Under the front deck of a toy rover, one upright wall on each side carries the deck and holds down a pair of plates that retain an antenna mast. Measure from the floor's top face and the middle of those plates. End walls stand with their inner faces 16 mm behind and 14 mm ahead, and the deck's underside is at 8.5 mm. The floor is 2.5 mm thick and has two slots, each 3.95 x 2.12 mm, centred 9 mm ahead and behind. The plates lie on the floor, one on the other, 2 mm thick each; both have a tongue 10 mm wide that reaches 2 mm into the wall's space. Pulling the mast out pushes the upper plate up with about 7 N, nearly all on one wall. It is assembled by hand without glue, and 60,000 walls are needed a year.

The wall fills a space 30 mm long, 8.5 mm high and as deep as the tongues, so it is a laser-cut plate of 2 mm plywood.

Two tabs 4 mm long go through the floor. They are 0.05 mm tight in their slots and have 0.3 mm lead-ins. Between them, a notch open at the bottom drops over both tongues. It is 9.95 mm wide and grips them endwise, so the plates can't shift. It is 4.12 mm high, which leaves 0.12 mm for two sheets that run thick.

Above the notch, 4.38 mm of wood holds the plates down. Taking all 7 N at mid-span, 7 × 10/4 = 17.5 N mm, and 17.5/6.4 = 2.7 MPa. The deck above keeps the wall from rising out of the floor.

CAD program (build123d, mm):

```python
"""Deck side."""

from build123d import *

PLY = 2.0  # bodywork
THICK_PLY = 2.5  # chassis, fenders and treads; sanded to order
FIT = 0.05  # between two cut edges: a tenon is tight along its mortise only; proved on each batch of sheet
RELIEF = 0.12  # sheet varies, so a slot is this much wider than the sheet in it
LEAD_IN = 0.3  # on tenons, dowels and the mouths of slots
DECK_REAR, DECK_FRONT, DECK_H = -18, 16, 8.5
DECK_SIDE_TAB = (7, 11)
MAST_STEP_TENON = 5
WAYS = {"+y": 0, "y": 0, "-x": 90, "-y": 180, "+x": 270, "x": 270}


def block(x0, y0, x1, y1):
    with Locations(((x0 + x1) / 2, (y0 + y1) / 2)):
        Rectangle(abs(x1 - x0), abs(y1 - y0))


def pointing(x0, y0, x1, y1, way):
    """The middle of a rectangle, with Y turned that way; half its width, and half its length."""
    half = abs(x1 - x0) / 2, abs(y1 - y0) / 2
    return Location(((x0 + x1) / 2, (y0 + y1) / 2, 0), WAYS[way]), *(half if "y" in way else half[::-1])


def tenon(x0, y0, x1, y1, way):
    """A block with a lead-in on the end that points that way; on both ends, if the way has no sign."""
    middle, w, h = pointing(x0, y0, x1, y1, way)
    root = [(w - LEAD_IN, -h), (w, LEAD_IN - h)] if way in "xy" else [(w, -h)]
    with Locations(middle):
        outline(about_y([*root, (w, h - LEAD_IN), (w - LEAD_IN, h)]))


def slot(x0, y0, x1, y1, way, root=-FIT, mouth=-FIT):
    """An open slot with a flared mouth that looks that way; root and mouth are added to its width."""
    middle, w, h = pointing(x0, y0, x1, y1, way)
    with Locations(middle):
        outline(about_y([(w + root / 2, -h), (w + mouth / 2, h - LEAD_IN), (w + mouth / 2 + LEAD_IN, h)]), Mode.SUBTRACT)


def outline(points, mode=Mode.ADD):
    """A polygon; a third number rounds that corner."""
    face = Face(Wire.make_polygon([p[:2] for p in points]))
    for x, y, *radius in points:
        if radius:
            face = face.fillet_2d(radius[0], [face.vertices().sort_by_distance((x, y, 0))[0]])
    add(face, mode=mode)


def about_y(half):
    return half + [(-x, y, *r) for x, y, *r in reversed(half)]


def both(span):
    """A span on each side of the middle."""
    return span, (-span[1], -span[0])


with BuildPart() as piece:
    with BuildSketch():
        block(DECK_REAR + PLY, 0, DECK_FRONT - PLY, DECK_H)
        for a, b in both(DECK_SIDE_TAB):
            tenon(a, -THICK_PLY, b, 0, "-y")
        slot(-MAST_STEP_TENON, 0, MAST_STEP_TENON, 2 * PLY + RELIEF, "-y")
    extrude(amount=PLY)

result = piece.part
```
